At each end of a scanner's tilt an arm on the shaft runs against a fixed metal ear, and a pad between them softens the blow. Measured from the shaft's axis, the ear's flat face starts at 31 mm and the arm reaches to 44; the ear stands 12 mm high on its base plate, while the arm covers only the heights from 6 to 12. At the stop both faces are parallel with 2 mm between them. The drive can push with 7 N m, at temperatures down to -20 °C. Six pads are needed a year.

EPDM stays elastic at -20 °C, and a rectangle cut by laser from 2 mm sheet needs no mould. The sheet's thickness fills the gap at the stop.

The pad is 13 mm long and lies between 31 and 44 mm from the axis, so it ends where the arm ends. Its middle is at 37.5 mm, where 7 N m becomes 187 N. It is 11 mm high, half a millimetre inside the ear's edges when centred, which leaves room to place it by hand. The arm then meets a strip 5.5 mm high: 187 N / (5.5 x 13) = 2.6 MPa. That is firm for soft rubber, but only the end stop sees it, not normal running. The corners are rounded by 1 mm. The pad is symmetrical, so either face and either end will do, but its 13 mm side must point away from the shaft: glued on a quarter turn wrong, it stands 1 mm over the 12 mm ear.

The model, in OpenSCAD:

```openscad
// Stop pad. The origin is the middle of the face that meets the arm, 37.5 mm
// from the shaft's axis; x points away from the shaft, y runs along the ear's
// height and z points into the ear.

$fn = 96;

STOP_T = 12;
PAD_L = 13;
PAD_T = 2;

module rectangle(w, h, r) {
    offset(r = r)
        square([w - 2 * r, h - 2 * r], center = true);
}

linear_extrude(height = PAD_T)
    rectangle(PAD_L, STOP_T - 1, 1);
```
